A round motor drive board, 102 mm across, hangs 6 mm under a 3 mm aluminium plate that serves as its cooler. The board's transistors give off their heat through a bare strip, 40 mm wide, that runs from 43 mm radius to the rim. This part leads the heat from strip to plate, through a soft pad that needs 1 mm of the gap. Two M3 screws come down through the plate, 54 mm from the board's centre along the strip's middle line and 11 mm to each side of it. Everything must pass a 140 mm opening whose centre lies 12 mm from the board's, toward the strip. Yearly need: 20.

The heat path should be short and solid, so this is a flat block of 6061, 5 mm thick, which leaves the pad its 1 mm. It is laser-cut from plate and then tapped in a jig; nothing on it needs milling.

Its outline follows the strip: 40 mm wide, with an inner arc at 43 mm radius so that it covers no other parts of the board. Outward it goes on to 60 mm, past the board's rim at 51 mm. That makes room for the two M3 threads, whose centres lie 55 mm from the board's centre, so a screw that comes through can't touch the board. The extra length also gives the block more than twice the pad's area against the plate.

The pad is the bottleneck: 1 mm at 6 W/mK over 300 mm² is about 0.6 K/W, while 5 mm of aluminium adds only 0.1.

CAD program (CadQuery, mm):

```python
"""Carrier block."""

import cadquery as cq

SINK_R = 43                     # from this radius outward the board's face toward the block is bare there
SINK_W = 40
PAD_GAP = 1

CARRIER_GAP = 6
CARRIER_BLOCK_R = 60
CARRIER_BLOCK_SCREWS = [(54, -11), (54, 11)]
CARRIER_BLOCK_TAP = 3


def make_carrier_block():
    """The origin is where the board's axis meets the plate's underside; x runs along the strip's middle line, and z points down to the board."""
    thickness = CARRIER_GAP - PAD_GAP
    strip = cq.Workplane("XY").box(2 * CARRIER_BLOCK_R, SINK_W, thickness, centered=(False, True, False))
    return (
        cq.Workplane("XY")
        .circle(CARRIER_BLOCK_R)
        .circle(SINK_R)
        .extrude(thickness)
        .intersect(strip)
        .faces(">Z")
        .workplane(origin=(0, 0, 0))
        .pushPoints(CARRIER_BLOCK_SCREWS)
        .hole(CARRIER_BLOCK_TAP)
    )


result = make_carrier_block()
```
